Between a robot's round skirt and its torso runs a glowing blue groove, and this piece is the front half of it, 1,000 a year; heights are from the floor and radii from the robot's axis, in mm. The skirt ends at 203 with an inner radius of 232, the torso begins at 225 with an inner radius of about 231, an LED strip 12 high and 2 thick must shine outward from inside the ring, and from 96 ahead of the axis forward a lidar needs a free view between 210 and 225. There a drip tray of 215.5 radius has its underside at 209 and its rear wall 92 ahead of the axis, and it needs a seat for a foam seal, 4 wide and squeezed to 2.1, that keeps spilt drinks out.

The ring has to glow, so I mould it in opal blue acrylic. One section does most of the work. A tongue drops 9 mm into the skirt and is bonded there. A sloping floor rises from 204 to 210 mm and catches the light. Under a shelf, a channel open at the bottom holds the LED strip on its inner wall, so the strip can't be seen.

A wall rises to 228 mm, 3 mm past the torso's edge, and hides the inside. Ahead of y = −96 I cut that wall off at the shelf, which gives the lidar its view.

The tray's seal sits on a ledge at 206.9 mm, which is 209 less the squeezed foam. At each end of the tray's wall a 2 mm dam crosses the shelf; without it, a spill would run round behind the wall. Tongue, walls and dams taper so that the mould can open upward.

CAD program (build123d, mm):

```python
"""Front ring. The front half has no wall ahead of the lidar, which scans through the open slot over the lit floor."""

from build123d import *

DECK_Z = 184
DRIP_BACK = -92
DRIP_STANDOFF_H = 25
DRIP_Z = DECK_Z + DRIP_STANDOFF_H
SEAL_SQUEEZED = 2.1
SKIRT_TOP = 203
RING_SHELF, RING_BORE, SCAN_END = 210, 216, -96
LEDGE_R, LEDGE_Z, LEDGE_T, DAM_T = 210, DRIP_Z - SEAL_SQUEEZED, 2, 2
STRIP_SEAT = [(218.2, 195.5), (218.5, 207.5)]
RING = [(231.6, 194), (231.9, SKIRT_TOP), (234.2, SKIRT_TOP), (234.1, 204), (230.2, RING_SHELF), (229.8, 228), (227.4, 228), (227.1, RING_SHELF),
        (216.1, RING_SHELF), (RING_BORE, LEDGE_Z), (216.3, 195.5), *STRIP_SEAT, (227.8, 207.5), (229.2, SKIRT_TOP), (229.4, 194)]


def ring_of(points, arc=360):
    """A section of (r, z) points turned about z, evenly about the front."""
    face = Face(Wire.make_polygon([(0, -r, z) for r, z in points])).rotate(Axis.Z, -arc / 2)
    return Solid.revolve(face, arc, Axis.Z)


def ring_ledge():
    """The seat of the drip tray's seal, with a dam across the shelf behind each end of the tray's wall."""
    low, root, top, dam = LEDGE_Z - LEDGE_T, RING_BORE + 1, RING[5][1], DRIP_BACK + 0.3
    with BuildPart() as ledge:
        add(ring_of([(LEDGE_R + 0.1, low), (root, low), (root, RING_SHELF - 1), (228.5, RING_SHELF - 1), (228.5, top), (LEDGE_R + 0.4, top), (LEDGE_R, LEDGE_Z)], 150))
        with BuildSketch(Plane.YZ):
            Polygon((-250, low), (dam + DAM_T - 0.1, low), (dam + DAM_T, LEDGE_Z), (dam + DAM_T - 0.35, top), (dam + 0.35, top), (dam, LEDGE_Z), (-250, LEDGE_Z), align=None)
        extrude(amount=250, both=True, mode=Mode.INTERSECT)
    return ledge.part


with BuildPart() as ring:
    add(ring_of(RING, 179.7))
    with BuildSketch(Plane.YZ):
        Polygon((-250, RING_SHELF), (SCAN_END, RING_SHELF), (SCAN_END + 1, RING_SHELF + 20), (-250, RING_SHELF + 20), align=None)
    extrude(amount=250, both=True, mode=Mode.SUBTRACT)
    add(ring_ledge())

result = ring.part
```
